Wanted: the inboard half of a folding arm joint for a spraying drone, 1,200 a year. Datum is the face where the halves meet, on the arm's axis; x outward, y toward the pin, z up, in mm.

The arm's inner tube, 35 outside, ends at x -14 and has 4.2 holes along y at x -54 and -23. A vertical 6 mm pin with a 50 mm shoulder stands at x 9, y 33. The outboard half's lug turns on it through 130°, and with its friction washers needs a 34 gap. That half is cut flat at y -8 out to x 37.5; the space beyond the flat is yours.

A locking sleeve must seat on your part alone. Its bore tapers 6° a side, from 46 at x 23 to 43 at x 37. Opened, its mouth stands at x 38. Its spring leaf is screwed on at y -24.3, over the tube's holes. Leads need a 32 bore. Peak lift is 147 N at x 451.

Three jobs meet here: hold the tube, carry the pin, and give the sleeve something to pull on. I mill the part from 6061 and turn its taper and bores, since the sleeve's seat has to run true with the tube.

The tube goes 65 mm into a 35.1 mm socket, is bonded, and is pegged by M4 screws through its cross holes. A flat takes the screw heads on one side and a pad the spring leaf on the other. The fork's cheeks are 8 mm thick, which fills the pin's 50 mm shoulder round the 34 mm gap.

Beyond the face, a tongue fills the space under the flat at y -8. Its outside has the sleeve's 6° taper and ends at x 37, so the opened sleeve clears it by 1 mm. At its root, 147 N x 0.431 m is 63 N m; on about 46,000 mm⁴ that is some 30 MPa, even if the tongue carried it alone. The bore's mouth is chamfered on the pin side, where the leads bend.

The part in build123d (millimetres):

```python
"""Fixed hinge. The half on the inner tube: socket, fork, and a tapered tongue by which the sleeve draws the fold shut."""

import math
from build123d import *

TUBE_D = 35
BOND = 0.1  # play of a bonded or sliding seat, on the diameter
LEAD_IN = 0.5
HINGE_X, HINGE_Y, LUG_R = 9, 33, 9
SOCKET_D, SOCKET_X, SOCKET_FLOOR = 44, -79, -14
SOCKET_FLAT, CATCH_PAD, CATCH_PAD_W = 21.5, 24.3, 12
JOINT_SCREWS = (-54, -23)
BLOCK_D, BLOCK_X, BAND_X, BAND_FLAT = 50, -12, 15, 23.5
FORK_GAP = 34
FORK_RELIEF = 0.5
SPLIT_Y = -8
BARREL_D, TAPER, TONGUE_X = 46, 6, 37  # the sleeve's self-locking taper seats on the tongue alone, its mouth 3 short of the outboard half's shoulder at x 20, and so takes up wear
CABLE_BORE, MOUTH = 32, 1.5  # the bore's mouth is chamfered where the leads bend
KNUCKLE_X = 20
SLEEVE_X = 23
PIN_D = 6


def tan(degrees):
    return math.tan(math.radians(degrees))


def sin(degrees):
    return math.sin(math.radians(degrees))


def cos(degrees):
    return math.cos(math.radians(degrees))


TONGUE_ROOT_D, TONGUE_TIP_D = (BARREL_D - 2 * (x - SLEEVE_X) * tan(TAPER) for x in (KNUCKLE_X, TONGUE_X))
MAX_Z = (Align.CENTER, Align.CENTER, Align.MAX)


def chamfered(corners):
    """The points of an outline; a corner with a third number is cut off by that much."""
    points = []
    for before, here, after in zip(corners[-1:] + corners[:-1], corners, corners[1:] + corners[:1]):
        if len(here) == 2:
            points.append(here)
            continue
        for other in (before, after):
            run = math.dist(here[:2], other[:2])
            points.append(tuple(here[i] + (other[i] - here[i]) * here[2] / run for i in (0, 1)))
    return points


def half_section(corners, axis="Z"):
    """The sketch that is revolved about that axis, from (radius, length) corners."""
    with BuildSketch(Plane.XZ if axis == "Z" else Plane.YX) as section:
        Polygon(*chamfered(corners), align=None)
    return section.sketch


def lead_in(d):
    """The chamfer at the mouth of a bore."""
    Cone(d / 2 - LEAD_IN, d / 2 + LEAD_IN, 2 * LEAD_IN, align=MAX_Z, mode=Mode.SUBTRACT)


def facing(origin, normal):
    return Location(Plane(origin, z_dir=normal))


def polar(radius, angles):
    return [(radius * cos(a), radius * sin(a)) for a in angles]


TONGUE_SECTION = [(0, 0), (BLOCK_D / 2, 0), (BLOCK_D / 2, BAND_X), (TONGUE_ROOT_D / 2, BAND_X), (TONGUE_ROOT_D / 2, KNUCKLE_X), (TONGUE_TIP_D / 2, TONGUE_X, LEAD_IN), (0, TONGUE_X)]
MOUTH_Y = 2 * MOUTH  # the fixed half's chamfer is set off toward the pin, clear of the tongue
MOUTH_R = CABLE_BORE / 2 + MOUTH - MOUTH_Y

fork_y = HINGE_Y + LUG_R
with BuildPart() as hinge:
    with BuildSketch(Plane.YZ.offset(SOCKET_X)):  # socket, with a flat for its screws and a pad for the catch
        Circle(SOCKET_D / 2)
        shoulder = polar(SOCKET_D / 2, (140, 220))
        Polygon(shoulder[0], (-CATCH_PAD, CATCH_PAD_W / 2), (-CATCH_PAD, -CATCH_PAD_W / 2), shoulder[1], align=None)
        with Locations((SOCKET_FLAT, 0)):
            Rectangle(5, SOCKET_D, align=(Align.MIN, Align.CENTER), mode=Mode.SUBTRACT)
    extrude(amount=BLOCK_X - SOCKET_X)
    with BuildSketch(Plane.YZ.offset(BLOCK_X)):  # block
        Circle(BLOCK_D / 2)
        Rectangle(fork_y, BLOCK_D, align=(Align.MIN, Align.CENTER))
    extrude(amount=-BLOCK_X)
    with BuildPart():  # tongue
        revolve(half_section(TONGUE_SECTION, "X"), Axis.X)
        split(bisect_by=Plane.XZ.offset(-SPLIT_Y))
    with Locations((BLOCK_X, -BAND_FLAT, 0)):  # the catch passes over the band
        Box(BAND_X - BLOCK_X, 5, BLOCK_D, align=(Align.MIN, Align.MAX, Align.CENTER), mode=Mode.SUBTRACT)
    with BuildSketch(Plane.YZ):  # the floor of the fork
        with Locations((fork_y, 0)):
            RectangleRounded(5 * LUG_R, FORK_GAP, 6.5)
    extrude(amount=-FORK_RELIEF, mode=Mode.SUBTRACT)
    with BuildSketch(Plane.XY.offset(FORK_GAP / 2), Plane.XY.offset(-BLOCK_D / 2)):  # fork
        with Locations((HINGE_X, HINGE_Y)):
            Circle(LUG_R)
            Rectangle(HINGE_X, 2 * LUG_R, align=(Align.MAX, Align.CENTER))
            Circle(PIN_D / 2, mode=Mode.SUBTRACT)
    extrude(amount=(BLOCK_D - FORK_GAP) / 2)
    with Locations((HINGE_X, HINGE_Y, BLOCK_D / 2)):
        lead_in(PIN_D)
    with Locations(facing((SOCKET_X, 0, 0), (-1, 0, 0))):
        Hole((TUBE_D + BOND) / 2, SOCKET_FLOOR - SOCKET_X)
        Hole(CABLE_BORE / 2)
        lead_in(TUBE_D + BOND)
    with Locations(facing((0, MOUTH_Y, 0), (1, 0, 0))):
        Cone(MOUTH_R - 2 * MOUTH, MOUTH_R, 2 * MOUTH, align=MAX_Z, mode=Mode.SUBTRACT)
    with Locations(*[facing((x, 0, 0), (0, 1, 0)) for x in JOINT_SCREWS]):
        Hole(2)

result = hinge.part
```
